Fine copper wire, 0.8 mm thick, is wound round the eight poles of a small stationary field core and must not touch the sharp steel at the core's end faces. The core is 240 mm outside and 171 mm in the bore; its poles are 30 mm wide with 48 mm shoes, whose backs lie 90.5 mm from the axis, and its yoke begins at 109 mm. An armature of 169.8 mm turns inside, one end of the core rests on a shoulder with an opening of 229 mm, the windings may reach 180 °C, and 800 pieces a year cover both ends.

What the wire needs is a stiff, insulating copy of the core's end. I blank it from 1.5 mm aramid board with a steel-rule die: it stands the heat, and is thick enough to hold the wire off the edge of the steel as it turns the corner.

Poles and shoes have the core's own widths, 30 and 48 mm, so the wire lies on board wherever it crosses the end. The tips stop at a 173 mm bore, 1 mm back from the steel, which leaves 1.6 mm to the armature.

Outside, a ring only 4 mm wide joins the eight poles into one piece. Its 226 mm diameter passes inside the 229 mm shoulder, so the core can seat steel on iron. The sheet is symmetrical, and the same piece serves both ends.

CAD program (FreeCAD, mm):

```python
"""Exciter end sheet."""

import FreeCAD as App
import Part
from FreeCAD import Vector

EXCITER_GAP_D = 171
EXCITER_POLES = 8
EXCITER_POLE_W = 30
EXCITER_YOKE_R, EXCITER_SHOE_W, EXCITER_SHOE_SEAT, END_SHEET_T = 109, 48, EXCITER_GAP_D / 2 + 5, 1.5
X = Vector(1, 0, 0)


def disc(xs, d):
    return Part.makeCylinder(d / 2, xs[1] - xs[0], Vector(xs[0], 0, 0), X)


def spokes(shape, count):
    """A shape repeated round the x axis."""
    return [shape.rotated(Vector(0, 0, 0), X, 360 * k / count) for k in range(count)]


def exciter_poles(xs, d):
    """A yoke of that diameter with its poles and their shoes."""
    root = EXCITER_GAP_D / 2 - 6
    t = xs[1] - xs[0]
    yoke = disc(xs, d).cut(disc(xs, 2 * EXCITER_YOKE_R))
    pole = Part.makeBox(t, EXCITER_YOKE_R + 1 - root, EXCITER_POLE_W, Vector(xs[0], root, -EXCITER_POLE_W / 2))
    shoe = Part.makeBox(t, EXCITER_SHOE_SEAT - root, EXCITER_SHOE_W, Vector(xs[0], root, -EXCITER_SHOE_W / 2))
    return yoke.multiFuse(spokes(pole, EXCITER_POLES) + spokes(shoe, EXCITER_POLES)).removeSplitter()


sheet = exciter_poles((0, END_SHEET_T), 2 * EXCITER_YOKE_R + 8)
# The bore's seam lies between two shoes, so that each shoe keeps a single bore face
bore = disc((0, END_SHEET_T), EXCITER_GAP_D + 2).rotated(Vector(0, 0, 0), X, 180 / EXCITER_POLES)

result = sheet.cut(bore).removeSplitter()
Part.show(result)
```
